An air shower blows filtered air at a standing person from swivelling ball nozzles. This part carries one ball in the wall panel.

- Panel: 1.2 mm sheet with a 146 mm hole. All depths run back from its chamber face.
- Ball: 70 mm across, centre 39 mm deep. It must tilt 25° every way and then stop. Its 38 mm spout meets the ball 44° from the spout's axis and ends 4 mm in front of the panel when straight.
- The ball is turned by hand at the spout, with an estimated 40 N.
- Behind, a retainer with a 102 mm flange presses an O-ring on the ball. It has three M3 clearance holes on a 90 mm circle.
- Filtered air at 375 Pa behind; wiped with 70% isopropanol, -5 to 45 °C.
- 3,600 a year. Dedicated press tools are allowed only above 10,000.

The ball needs a front seat that also limits its tilt, in a recess where fingers can reach the spout.

The seat is the rear edge of a 65.8 mm hole, 12 mm in front of the ball's centre. There the ball measures 2 × √(35² − 12²) = 65.8 mm. That edge lies 70° from the axis and the spout's root 44°, so the root, with its fillet, meets it at about 25°.

The floor is 108 mm across, so the retainer's 102 mm flange lies on its flat part. Three 3 mm holes on the 90 mm circle take pressed-in studs. From there the wall opens to 142 mm, which leaves about 50 mm round a straight spout for fingers.

The 160 mm flange laps the panel by 7 mm for tack welds. Its 3 mm bend just clears the 146 mm hole.

Stainless steel 304, 1 mm, stands the alcohol and is polished for wiping. At 3,600 a year it is spun, as press tools are ruled out.

The part in build123d (millimetres):

```python
"""Nozzle dish. The origin is the ball's centre and z runs toward the chamber; the panel's chamber face is at z = 39."""

from functools import reduce
from itertools import product as combinations
from operator import mul
from build123d import *

SHEET = 1
DISH_D = 160
DISH_MOUTH = 142
DISH_FLOOR = 108
DISH_HOLE = 65.8
BALL_DEPTH = 39
DISH_Z = 12
NOZZLE_STUD = 3
NOZZLE_STUD_R = 45
SPUN_R = 3


def spots(points, z=0):
    return [Pos(x, y, z) for x, y in points]


def circle_of(radius, count, start=0):
    return [tuple(Vector(radius, 0).rotate(Axis.Z, start + 360 * k / count))[:2] for k in range(count)]


def places(*levels):
    """Every chain of one location from each level; a level is a location or a list of them."""
    return [reduce(mul, chain) for chain in combinations(*(v if isinstance(v, list) else [v] for v in levels))]


NOZZLE_STUDS = circle_of(NOZZLE_STUD_R, 3, 90)
CUT = Mode.SUBTRACT


def holes(frame, points, d, depth=4):
    """Round holes at points of a frame, reaching depth to either side of it."""
    with Locations(*places(frame, spots(points))):
        Cylinder(d / 2, 2 * depth, mode=CUT)


def folded(path, t, radii=None):
    """The section of a folded sheet that lies to the left of path. radii: inside, one for each corner."""
    points = [Vector(*p) for p in path]
    ways = [(b - a).normalized() for a, b in zip(points, points[1:])]
    lefts = [Vector(-w.Y, w.X) for w in ways]
    other = [p + (a + b) * (t / (1 + a.dot(b))) for p, a, b in zip(points, lefts[:1] + lefts, lefts + lefts[-1:])]
    with BuildSketch() as section:
        Polygon(*points, *reversed(other), align=None)
        for k, r in enumerate(radii or [t] * (len(path) - 2), 1):
            turns_left = ways[k - 1].cross(ways[k]).Z > 0
            for corner, outside in ((points[k], turns_left), (other[k], not turns_left)):
                fillet(section.vertices().sort_by_distance(corner)[0], r + t * outside)
    return section.sketch


def spun(path, t, radii):
    revolve(Plane.XZ * folded(path, t, radii), Axis.Z)


with BuildPart() as dish:
    spun([(DISH_HOLE / 2, DISH_Z), (DISH_FLOOR / 2, DISH_Z), (DISH_MOUTH / 2, BALL_DEPTH), (DISH_D / 2, BALL_DEPTH)],
         SHEET, [SPUN_R] * 2)
    holes(Pos(0, 0, DISH_Z), NOZZLE_STUDS, NOZZLE_STUD)

result = dish.part
```
